Inside a welding robot's arm a 28 mm flexible conduit has to be held between two small bosses, so that it stays in place while the length above it slides and bends with the elbow. The bosses lie in one plane, one on each side of the conduit, with M5 threads 50 mm apart and 8 mm deep, and the conduit touches that plane midway between them. The bosses are 14 mm across and the arm is hollow between them, so nothing backs the conduit there. It mustn't be crushed, since motor leads run inside it; 300 are needed a year.

A hat-shaped strap goes over the conduit in one piece: 1.5 mm DC01, laser-cut and bent four times, then painted black. A mould or a stamping tool wouldn't pay for 300 simple clamps.

The inside is 31 mm wide and 31 mm high, 3 mm over the conduit's own size, for a slit rubber sleeve round the conduit, 2 mm thick and 24 mm long. A bare strap of 28 mm wouldn't hold the conduit: with no squeeze on it, the conduit could slide lengthwise, and it could sink back through the 36 mm gap between the bosses.

The sleeve is 32 mm across on the conduit, so it is squeezed by 0.5 mm a side, which grips the conduit without crushing it, and it keeps the strap's cut edges off the jacket. A flat steel strip, 64 x 18 x 1.5 mm with the same two holes, lies under the feet and closes the back; it is cut from the strap's sheet and painted with it. The feet seat on the strip before the strap can squeeze the leads any harder. M5 x 10 screws pass both and reach 7 mm into the threads. The strip and the squeezed sleeve, 1.5 mm each, lift the conduit 3 mm off the bosses' plane; it is flexible, and bends that far on either side of the strap. The bends have a 2 mm inner radius, so no sharp fold bears on the conduit's jacket. The model below is the strap alone; the sleeve and the strip are pieces of their own, one of each to a strap.

The strap is 18 mm wide. Its feet have 5.5 mm holes 50 mm apart and end 7 mm beyond them. The bends finish 19 mm from the middle, and an M5 head starts at 20.75 mm, so it sits on flat metal.

The model, in CadQuery:

```python
"""Conduit saddle."""

import cadquery as cq

CLEAR = {3: 3.4, 4: 4.5, 5: 5.5, 6: 6.6, 8: 9, 10: 11, 12: 13.5}  # ISO 273 clearance holes

CONDUIT_SPAN = 50
SADDLE_SHEET, SADDLE_WIDTH = 1.5, 18
CONDUIT = 28
SLEEVE, SQUEEZE = 2, 0.5  # the rubber sleeve round the conduit: its thickness, and how much the strap squeezes it on each side


def saddle(cable, span):
    """A hat-shaped clamp over a cable, crown at z = 0."""
    radius, t = 2, SADDLE_SHEET
    inner, outer = cable / 2, cable / 2 + t
    bottom = -cable
    top = bottom + t
    end = span / 2 + 7
    half = (
        cq.Workplane("XZ")
        .moveTo(0, 0)
        .lineTo(inner - radius, 0)
        .tangentArcPoint((inner, -radius), relative=False)
        .lineTo(inner, top + radius)
        .tangentArcPoint((outer + radius, bottom), relative=False)
        .lineTo(end, bottom)
        .lineTo(end, top)
        .lineTo(outer + radius, top)
        .tangentArcPoint((outer, top + radius), relative=False)
        .lineTo(outer, -radius)
        .tangentArcPoint((inner - radius, t), relative=False)
        .lineTo(0, t)
        .close()
        .extrude(SADDLE_WIDTH / 2, both=True)
    )
    return (
        half.mirror("YZ", union=True)
        .faces("<X or >X")
        .edges("|Z")
        .fillet(3)
        .copyWorkplane(cq.Workplane("XY", origin=(0, 0, top)))
        .pushPoints([(-span / 2, 0), (span / 2, 0)])
        .hole(CLEAR[5])
    )


# The feet stand on a flat strip, which closes the back
result = saddle(CONDUIT + 2 * (SLEEVE - SQUEEZE), CONDUIT_SPAN)
```
